Thin wires, six of 1.1 mm with room for more, cross the underside of an instrument box's 1 mm aluminium lid and must not sag onto the boards below. Each saddle holds them against the lid at one point, under two 2.2 × 6.5 mm tapping screws that come down through the lid 24 mm apart; the next pair of screws is only 11 mm further along the wires. The wires weigh little but shake in flight, their insulation must not chafe, and fifty saddles are needed a year.

This is a small bridge: two feet on the lid and a bar under the wires. The way through is 16 mm wide and 6 mm high, ample for six wires and later additions. Its lower corners have 2 mm radii.

The saddle is 30 mm long and 6 mm wide, which leaves 5 mm to its neighbour at the 11 mm pitch. The bar is 2 mm thick, enough for a few grams of wire.

Each screw has 5.5 mm left below the lid. The feet are 8 mm high, with 1.7 mm pilot holes right through, so the screw cuts its own thread and its point stays inside. More than 3 mm of material separates each hole from the wires.

PA12 takes tapping screws well and is kind to insulation. Printed, the saddle needs no tool.

The wires lie loose in the way, and where they shake against its two mouths, square edges would chafe them. These edges are therefore rounded to a 1 mm radius, along the bar and up both feet. The bar keeps its full 2 mm over the middle 4 mm of its width.

The model, in build123d:

```python
"""Loom saddle. z = 0 lies against the lid."""

from build123d import *

SMALL_PILOT = 1.7
SADDLE_SPAN = 24
SADDLE, SADDLE_WAY = (6, 30, 8), (16, 6)        # each holds the loom to the lid
MOUTH_R = 1                     # shaking wires rub on the edges of both mouths

with BuildPart() as saddle:
    with BuildSketch():
        SlotOverall(SADDLE[1], SADDLE[0], rotation=90)
    extrude(amount=-SADDLE[2])
    with BuildSketch(Plane.YZ):
        RectangleRounded(SADDLE_WAY[0], 2 * SADDLE_WAY[1], 2)
    extrude(amount=SADDLE[0], both=True, mode=Mode.SUBTRACT)
    fillet([e for e in saddle.edges() if abs(e.center().X) > SADDLE[0] / 4 and abs(e.center().Y) < SADDLE_WAY[0] / 2 + 0.01 and e.center().Z > -SADDLE_WAY[1] - 0.01], MOUTH_R)
    with GridLocations(0, SADDLE_SPAN, 1, 2):
        Hole(SMALL_PILOT / 2)

result = saddle.part
```
